- Job: one of two fixed hinge points for a truck's battery lid, which is opened daily through 85°.
- It is carried by an upright steel bulkhead, 6 mm thick, with a straight top edge. Datum: that edge, at the bulkhead's rear face.
- The hinge axis runs parallel to the edge, 15 mm behind the datum and 14 mm above it.
- A bought shoulder screw forms the pivot: 10 mm shoulder, M8 thread 13 mm long. It comes through the lid's hinge cheek, which turns 1 mm beside this part.
- The lid's rim swings round the axis and passes beneath it. Behind the bulkhead, nothing may hang more than 15 mm below the axis.
- Load: up to 0.5 kN in any direction, from a rider bracing on the lid's handle and from a gas spring.
- Indoors. 2,400 a year.

The axis lies behind the bulkhead, but the space below it belongs to the swinging rim. A bracket on the rear face would be in the way. So the lug stands on the front face, rises past the top edge and hooks over it to the rear.

It is a flat profile, laser-cut from 10 mm S235, tapped, welded on and powder coated with the chassis. A 60 mm straight edge lies against the bulkhead's front for the weld, and a 6 mm step sits on its top edge.

The thickness gives the M8 screw 10 mm of thread. Strength does not decide it: 500 N, 30 mm from the middle of the 18 mm wide upright limb, bends it with 15,000 / (10 × 18² / 6) = 28 MPa. Along the hinge axis the same force asks more: 14 mm above the bulkhead's edge, it bends the limb the thin way with 7,000 / (18 × 10² / 6) = 23 MPa and twists it with 15,000 / (0.24 × 18 × 10²) = 35 MPa, together √(23² + 3 × 35²) = 65 MPa. S235 yields at 235 MPa. The nose is rounded about the axis and reaches only 11 mm behind it, so the rim clears it through the whole swing.

CAD program (OpenSCAD, mm):

```openscad
/* Hinge lug. It hooks over the rear bulkhead's edge, so that the lid's rim swings under it.
x runs to the rear, y up and z along the hinge axis. The datum, the bulkhead's top edge at its rear face, lies at x = 700, y = 958. */

$fn = 96;

PLATE_T = 6;
POST_Y = [595, 700];
BAY_TOP = 958;
HINGE = [715, 972];
HINGE_T = 10;
HINGE_R = 11;

function xy(c) = [c[0], c[1]];
function unit(v) = v / norm(v);

// The points of an arc of radius r that rounds corner p between its neighbours.
function arc(before, p, after, r) =
    let (
        a = unit(before - p),
        b = unit(after - p),
        half = acos(a * b) / 2,
        centre = p + unit(a + b) * r / sin(half),
        start = p + a * r / tan(half) - centre,
        from = atan2(start[1], start[0]),
        sweep = sign(cross(b, a)) * (180 - 2 * half),
        n = ceil($fn * abs(sweep) / 360)
    )
    [for (i = [0:n]) centre + r * [cos(from + sweep * i / n), sin(from + sweep * i / n)]];

// A face through corners [x, y] or [x, y, radius].
module outline(corners) {
    n = len(corners);
    polygon([
        for (k = [0:n - 1])
            let (c = corners[k])
            each len(c) > 2
                ? arc(xy(corners[(k + n - 1) % n]), xy(c), xy(corners[(k + 1) % n]), c[2])
                : [c]
    ]);
}

WEB_Y = POST_Y[1] - PLATE_T;

y = HINGE[0];
z = HINGE[1];
r = HINGE_R;

module lug() {
    linear_extrude(HINGE_T)
        difference() {
            outline([
                [WEB_Y, BAY_TOP - 60],
                [WEB_Y, BAY_TOP],
                [POST_Y[1], BAY_TOP],
                [y + r, z - r + 1, r - 1],
                [y + r, z + r, r - 1],
                [WEB_Y - 18, z + r, 20],
                [WEB_Y - 18, BAY_TOP - 60, 6]
            ]);
            translate(HINGE) circle(d = 8);
        }
}

lug();
```
